Seven windows round a timer's dial must each show one of four numerals, all changing together and staying upright. This plate carries the numerals.

Datum: dial axis, z = 0 at the face, forward positive, mm.
- Drive: a crank pin, diameter 1.6, z -3.6 to -2.65, circles at radius 2.3 about (-12.7,-9.4). It stops at 45, 135, 225 and 315 degrees.
- Guides: ring channels 1.8 wide, mean radius 2.3, centred at (-12.5,9.5) and (14.6,-2.8), from z -2.5 back to -5.2.
- Windows 3.5 x 2.8, corners 0.5, at radius 13, seven evenly from -35 to 215 degrees, in a plate whose back is at z -1.
- Keep the symbol in a 5 x 3.6 window, corners 0.5, at (0,-14) clear at every stop.
- Fixed boss of diameter 8.4 on the axis; walls of a square pocket 19.6 away; the crank's gear has its face at z -3.6, the other gears come forward to z -2.3.
- Hand-driven, light load. 100,000 a year.

The plate follows the crank round a 2.3 mm circle, and two 1.6 mm pins in the ring channels stop it from turning. At the stops it stands 1.63 mm off centre each way, so the four numerals of a window are printed 3.25 mm apart in a square, each less than 3 mm wide to keep its neighbours out of the window.

Its 17 mm radius plus 2.3 mm of travel leaves 0.3 mm to the walls. The centre hole is 13.6 mm across: the boss, twice the travel and 0.3 mm a side. A cutout 8.4 mm wide keeps the lower window's symbol clear at all four stops; the plate shows by about 0.1 mm at most, in an upper corner.

A plain round rim would fall short in four numeral windows, those at -35, 48, 132 and 215 degrees. At one stop each, an outer corner of the window lies 17.3 mm from the plate's centre, and a gap of 0.3 mm would show past the edge. The disc round the crank pin's eye fills the corner at 215 degrees. The rim bulges to a radius of 17.6 mm behind the other three corners; they point into the corners of the square pocket, where there is room. Each bulge is an arc of 4.6 mm radius about the middle of the window's four numerals, from which the window's corners reach 4.33 mm at the stops.

ABS prints well and the load is small. It is injection moulded, 1.2 mm thick, which fits between gears and face plate. The numeral fields are sunk 0.1 mm, so the print does not rub. A collar at the back forms the crank pin's eye, 1.8 mm in bore, and the guide pins reach 1.95 mm into their channels.

CAD program (build123d, mm):

```python
"""Numeral plate, drawn about its own centre. In place, that centre stands 2.3 mm off the dial axis, at the crank's angle."""

from build123d import *

PLAY = 0.1  # a side, between moulded pieces


def polar(radius, angle):
    return Vector(radius, 0).rotate(Axis.Z, angle)


SWEEP = 250
WINDOW_R, WINDOWS, WINDOW = 13, 7, (3.5, 2.8)
SCALE_AT = Vector(-17.2, -17.2)
BOSS_D = 8.4
MODULE = 0.4
PINION = 15
WHEEL = 30
SCALE_WAY = 60
SCALE_GEAR_AT = SCALE_AT + polar(MODULE * (PINION + WHEEL) / 2, SCALE_WAY)
GEAR_Z = -3.6
ORBIT, CRANK_ANGLE, GUIDE_PIN, GUIDE_PIN_L = 2.3, 45, 1.6, 2.2
CRANK = polar(ORBIT, CRANK_ANGLE)
NUMERAL_R, NUMERAL_T, NUMERAL_Z, FIELD_DEEP = 17, 1.2, -2.25, 0.1
RING_GUIDES, NUMERAL_CUTOUT = [(-12.5, 9.5), (14.6, -2.8)], (8.4, 13)  # wide apart as seen from the crank, so that they can't wedge
DIAL_ANGLE = 90 - SWEEP / 2

with BuildPart() as plate:
    with BuildSketch(Plane.XY.offset(NUMERAL_Z)):
        Circle(NUMERAL_R)
        with Locations(SCALE_GEAR_AT):
            Circle(2.4)
        with PolarLocations(WINDOW_R, 3, DIAL_ANGLE, SWEEP * 2 / 3, endpoint=True):  # the rim bulges to fill three windows' outer corners; the disc round the eye fills a fourth
            Circle(4.6)
        Circle(BOSS_D / 2 + ORBIT + 0.3, mode=Mode.SUBTRACT)
        with Locations((0, -NUMERAL_R)):  # leaves the unit window free
            RectangleRounded(*NUMERAL_CUTOUT, 1, mode=Mode.SUBTRACT)
    extrude(amount=NUMERAL_T)
    with BuildSketch(Plane.XY.offset(NUMERAL_Z + NUMERAL_T)):  # sunk fields keep the numerals off the scale plate
        with PolarLocations(WINDOW_R, WINDOWS, DIAL_ANGLE, SWEEP, rotate=False, endpoint=True):
            RectangleRounded(WINDOW[0] + 2 * CRANK.X, WINDOW[1] + 2 * CRANK.Y, 0.5)
    extrude(amount=-FIELD_DEEP, mode=Mode.SUBTRACT)
    with BuildSketch(Plane.XY.offset(NUMERAL_Z)), Locations(SCALE_GEAR_AT):  # eye for the crank pin
        Circle(GUIDE_PIN / 2 + PLAY + NUMERAL_T)
        Circle(GUIDE_PIN / 2 + PLAY, mode=Mode.SUBTRACT)
    extrude(amount=GEAR_Z + PLAY / 2 - NUMERAL_Z)
    with BuildSketch(Plane.XY.offset(NUMERAL_Z)), Locations(RING_GUIDES):
        Circle(GUIDE_PIN / 2)
    extrude(amount=-GUIDE_PIN_L)

result = plate.part
```
